The free end of an equipment tray inside an underwater hull must be steadied once the tray has been pushed home. Measured back from the tray's end, a 138 mm bore begins at 9 mm and runs on past the end; behind that it opens to 143 mm over 5 mm. The tray's flat underside lies 30 mm below the bore's axis and offers two holes, 7 mm from its end and 30 mm off centre, for 3.5 mm tapping screws. A leak probe with an M4 stud hangs here 60 mm below the axis, facing back along the tray. About 10 N rests on the piece, in dry air. One goes in each of 20 vehicles a year.

The piece fills the space between a flat tray and a round bore, slides in once, and carries 10 N. Sintered PA12 is light, does not scratch the bore, and takes tapping screws directly.

It is a slice of a 137.4 mm disc, cut off flat 30 mm below the axis, so it sits in the bore with 0.3 mm of play. It is 14 mm thick, with the screws in the middle of that. A 3 mm chamfer on the leading edge works with the bore's own cone to lift the tray in. About 6 mm of full diameter then rests in the bore, which is plenty for this load.

The two screw holes are 2.7 mm across and 12 mm deep. A notch 40 mm wide and 21 mm deep is left in the middle of the top. Below it, nearly 18 mm of material remains in the middle, and a 5 mm hole there takes a melted-in M4 insert for the leak probe.

CAD program (CadQuery, mm):

```python
"""Tray foot. Steadies the tray's free end in the 138 mm bore.

X starts at the foot's back face, 14 mm back from the tray's end, and runs forward to that end. Z is up from the bore's axis.
"""

import cadquery as cq

HULL_D = 155
SEAL_BORE = 138
TRAY_Z = -30
TRAY_FOOT = 14
TRAY_SCREW_Y = 30
LEAK_Z = -60

FOOT_D = SEAL_BORE - 0.6


def foot_spots(*stations):
    return [(x, side * TRAY_SCREW_Y) for x in stations for side in (-1, 1)]


tray_plane = cq.Workplane("XY", origin=(0, 0, TRAY_Z))
probe = cq.Workplane("YZ", origin=(0, 0, LEAK_Z)).circle(5 / 2).extrude(8)
screws = tray_plane.pushPoints(foot_spots(TRAY_FOOT / 2)).circle(2.7 / 2).extrude(-12)

foot = (
    cq.Workplane("YZ")
    .circle(FOOT_D / 2)
    .extrude(TRAY_FOOT)
    .faces(">X")
    .edges()
    .chamfer(3)
    .cut(tray_plane.box(4 * TRAY_FOOT, HULL_D, HULL_D, centered=(True, True, False)))
    .cut(tray_plane.box(4 * TRAY_FOOT, 40, 42))
    .cut(probe)
    .cut(screws)
)

result = foot
```
